In a drone's direct-drive motor, one fixed part holds the stator outside and the shaft's bearings inside. Heights are along the shaft, from the middle of the motor pod.

1. It stands on a plate at 30, which has a 30 mm centring hole and four countersunk M4 screws on a 44 mm circle, reaching 6 mm in.
2. Stator: bore 52, from 43 to 63. Its windings begin at radius 29 and hang down to 39.5.
3. Two bearings 12 x 24 x 6, at 31 to 37 and 52 to 58, with a 15 mm spacer between their inner rings. The outer rings are bonded.
4. Above the part, the turning bell begins at 68. Its roof has eight open 12 mm air inlets on a 52 mm circle. Half of the motors stand bell up, half bell down.
5. Peak torque 6 N m; thrust 125 N, either way along the shaft.
6. Outdoors, in cooling air.
7. 1,600 a year.

Everything here is round and must run true, so it is turned from 6061-T6, with both 24.02 mm bearing seats bored.

The stator slides onto a 51.94 mm seat and rests on a foot 56 mm across, which stays 1 mm inside the windings. Bonded over 20 mm, it takes 6 N m at about 0.07 MPa. The four M4 threads in the foot see some 70 N each from the torque.

The inner bearing sits against a shoulder. The outer one's shoulder is cut back 0.1 mm: the spacer sets the distance between the inner rings, and a second hard stop could load the balls endwise. Thrust away from the pod lands on the inner bearing's shoulder. Thrust toward it is held by the bonds, with at most 125/452 = 0.28 MPa if one took it all.

Between bearing wall and stator seat I mill a ring-shaped groove 20 mm deep to save mass. It ends above the screw holes. Without a drain, and with the bell up, rain from the inlets could fill it with some 20 ml, which would then spill over onto the outer bearing. So two opposite 3 mm holes, each midway between two screws, are drilled from the foot's side at height 36 and rise inward at 45 degrees through the groove's floor. Their mouths reach up to 38.1, which is 1.4 mm below the windings, and the water runs out onto the plate.

The part in CadQuery (millimetres):

```python
"""Stator carrier."""

import cadquery as cq

PITCH = {2.5: 0.45, 3: 0.5, 4: 0.7, 5: 0.8, 6: 1.0}
MOTOR_FLOOR = 30
CARRIER_CIRCLE = 44
CARRIER_THREAD = 8
BEARING_W = 6
BEARING_Z = 31
SPACER_H = 15
BEARING_SEAT = 24.02
BEARING_FLOAT = 0.1  # the outer bearing stays off its shoulder, so that the pair is not locked endwise
UPPER_BEARING_Z = BEARING_Z + BEARING_W + SPACER_H
STATOR_Z = 43
STATOR_H = 20
CARRIER_TOP, CARRIER_GROOVE = STATOR_Z + STATOR_H, (15, 23.5, 43)
CARRIER_DRAIN = (3, 30, 34, 16)  # diameter, radius and height of the start just outside the foot, and length; it ends in the groove, short of the bearing wall
CARRIER_OUTLINE = [(12.5, 27), (14.45, 27), (14.95, 27.5), (14.95, MOTOR_FLOOR), (28, MOTOR_FLOOR), (28, STATOR_Z), (25.97, STATOR_Z), (25.97, CARRIER_TOP - 0.5), (25.47, CARRIER_TOP),
                   (12.5, CARRIER_TOP), (BEARING_SEAT / 2, CARRIER_TOP - 0.5), (BEARING_SEAT / 2, UPPER_BEARING_Z - BEARING_FLOAT), (10.5, UPPER_BEARING_Z - BEARING_FLOAT),
                   (10.5, BEARING_Z + BEARING_W), (BEARING_SEAT / 2, BEARING_Z + BEARING_W), (BEARING_SEAT / 2, 27.5)]


def turned(outline):
    """Revolves a closed outline of (radius, length) points."""
    return cq.Workplane("XZ").polyline(outline).close().revolve(360, (0, 0), (0, 1))


def tapped(m, depth):
    """A blind thread, with its tapping hole two pitches deeper, and the drill's point."""
    drill = m - PITCH[m]
    end = depth + 2 * PITCH[m]
    return turned([(0, 0), (m / 2, 0), (m / 2, depth), (drill / 2, depth), (drill / 2, end), (0, end + 0.3 * drill)])


def make_stator_carrier():
    inner, outer, floor = CARRIER_GROOVE
    groove = cq.Workplane("XY", origin=(0, 0, floor)).circle(outer).circle(inner).extrude(CARRIER_TOP - floor)
    thread = tapped(4, CARRIER_THREAD).val()
    threads = (
        cq.Workplane("XY", origin=(0, 0, MOTOR_FLOOR))
        .polarArray(CARRIER_CIRCLE / 2, 45, 360, 4)
        .eachpoint(lambda loc: thread.moved(loc))
    )
    carrier = turned(CARRIER_OUTLINE).cut(groove).cut(threads)

    d, r, z, length = CARRIER_DRAIN
    for side in (1, -1):  # rain runs out of the groove, under the windings
        start = cq.Plane(origin=(0, side * r, z), xDir=(1, 0, 0), normal=(0, -side, 1))
        carrier = carrier.cut(cq.Workplane(start).circle(d / 2).extrude(length))
    return carrier


result = make_stator_carrier()
```
